Where the sloping props of a flying car meet the underside of its rear beam, the 3 mm prop walls need doubling on their outboard side. Please design one piece for all four places.

Take the M6 tapped hole in the prop's side as datum. The beam's flat underside is 28.55 mm above it, and 50.8 mm wide fore and aft. The hole is on the prop's middle line, which meets the underside at the middle of that width. Two props are 44.45 mm square and lean 28° aft from upright; the other two are 31.75 mm square and lean 44°. All are 6061 box, as is the beam. The screw only holds the piece while it is being joined.

The rotors pull up to 1.5 kN upward at each end of the beam, far outboard. When one end pulls harder than the other, one prop may see 3 kN upward. Eight pieces a year.

One shape has to suit props at 28° and 44°, so the lug is a parallelogram that leans 35°, near the middle. It is laser cut from 4.76 mm 6061 and welded to both prop and beam.

Its top edge is level and butts against the beam 28.55 mm above the screw. The edge is 32 mm long, and at either lean it stays under the 50.8 mm beam. The lug reaches 46 mm down, past the screw, so load enters the prop's wall over a length and not at the joint alone. The lower corners are rounded to 10 mm, so that the weld runs round them without a sharp stop.

On the prop that leans more, 3 kN upward is 4.2 kN along it. Past the 6.6 mm hole the lug has about 93 mm² left: 45 MPa, even if it carried everything.

The model, in build123d:

```python
"""Beam lug. Doubles a prop's wall under the rear beam; drawn flat, with x aft and y up from its screw, which is only nipped up to hold it for welding."""

from math import radians, tan
from build123d import *

CLEAR = {3: 3.4, 4: 4.5, 5: 5.5, 6: 6.6, 8: 9, 10: 11, 12: 13}  # ISO 273 clearance holes
T5 = 4.76
BEAM = (88.9, 50.8, T5)
BEAM_Z = 885
BEAM_UNDER = BEAM_Z - BEAM[0] / 2
LUG = (32, 46)
LUG_LEAN = 35
LUG_Z = 812


def outline_of(points, radius):
    """A polygon with rounded corners, as a face for the sketch being built."""
    face = Face(Wire.make_polygon(points))
    face = face if face.normal_at().Z > 0 else Face(Wire.make_polygon(points[::-1]))
    return face.fillet_2d(radius, face.vertices()) if radius else face


top = BEAM_UNDER - LUG_Z
with BuildPart() as lug:
    with BuildSketch() as face:
        add(outline_of([(s * LUG[0] / 2 + z * tan(radians(LUG_LEAN)), z) for s, z in ((-1, top - LUG[1]), (1, top - LUG[1]), (1, top), (-1, top))], 0))
        fillet(face.vertices().group_by(Axis.Y)[0], 10)
        Circle(CLEAR[6] / 2, mode=Mode.SUBTRACT)
    extrude(amount=T5)

result = lug.part
```
